The stator of a small servo motor has a toothed inner star with the coils already on it. An outer ring of sheets closes the magnetic path round it; this is one sheet of that ring. All radii are from the shaft's axis.

- Star sheets are 0.35 thick and pair with these one to one, in a stack 46.9 high.
- Twelve teeth, 5.8 wide, end square at radius 33, with corners R0.3. They must sit without an air gap.
- The coils' flat outer cheeks stand at 32.0, centred on the teeth.
- Outside is an aluminium frame with a 73 bore, to be shrunk on 0.1 tight. It has a groove 3.2 wide reaching radius 38.3, in line with a tooth.
- The stack passes 7.16 N m to the frame.
- Flux turns at up to 500 Hz.
- 4,020,000 a year.

At 500 Hz the iron loss decides the steel: M270-35A, in the star's own 0.35 mm. Four million a year are stamped from strip with a bonding varnish, window and rim in one stroke of a compound die, so that the two stay true to each other.

The rim is 73.1, which gives the frame its 0.1 mm of grip. The window has twelve flats at 32.1, just clear of the coils' cheeks. In each flat is a notch 5.78 wide reaching 32.99, so the teeth go in 0.02 mm tight on their flanks and 0.01 mm on each tip, with no gap for the flux.

Each tooth's flux splits in two, so the ring needs half of 5.8, or 2.9 mm. At its narrowest, between the teeth, it has 3.3 mm.

An ear, 3 mm wide and out to 37.9, drops into the frame's groove. At peak torque the whole stack pushes there with about 190 N, or 1.4 N a sheet.

The model, in CadQuery:

```python
"""Stator yoke lamination. The teeth are pressed into its twelve notches, tight on tips and flanks; its ear takes the torque to the frame"""

import math

import cadquery as cq

GUIDE_ANGLE = 60
GUIDE_FILLET = 1
EAR_W = 3
EAR_R = 37.9
SHEET = 0.35
SLOTS = 12
STATOR_D = 73
SHRINK_FIT = 0.1
STAR_FIT = 0.02
TOOTH_W = 5.8
YOKE_R = 32.1
TOOTH_R = 33
PUNCH_R = 0.3


def guide(width, radius):
    """A tongue from inside the stator's rim out to that radius: the frame's groove, or the yoke's ear."""
    length = radius - STATOR_D / 2 + 1
    return (
        cq.Workplane("XY")
        .box(length, width, SHEET, centered=(False, True, False))
        .edges("|Z")
        .fillet(GUIDE_FILLET)
        .translate((radius - length, 0, 0))
        .rotate((0, 0, 0), (0, 0, 1), GUIDE_ANGLE)
    )


ear, notch = guide(EAR_W, EAR_R), TOOTH_R - STAR_FIT / 2
corner_r = YOKE_R / math.cos(math.pi / SLOTS)
corners = [
    (
        corner_r * math.cos((2 * i + 1) * math.pi / SLOTS),
        corner_r * math.sin((2 * i + 1) * math.pi / SLOTS),
    )
    for i in range(SLOTS)
]
bore = cq.Workplane("XY").polyline(corners).close().extrude(SHEET)
tooth = (
    cq.Workplane("XY")
    .box(notch, TOOTH_W - STAR_FIT, SHEET, centered=(False, True, False))
    .edges("|Z")
    .fillet(PUNCH_R - STAR_FIT / 2)
)

sheet = (
    cq.Workplane("XY")
    .circle((STATOR_D + SHRINK_FIT) / 2)
    .extrude(SHEET)
    .union(ear)
    .cut(bore)
)
for i in range(SLOTS):
    sheet = sheet.cut(tooth.rotate((0, 0, 0), (0, 0, 1), i * 360 / SLOTS))

result = sheet
```
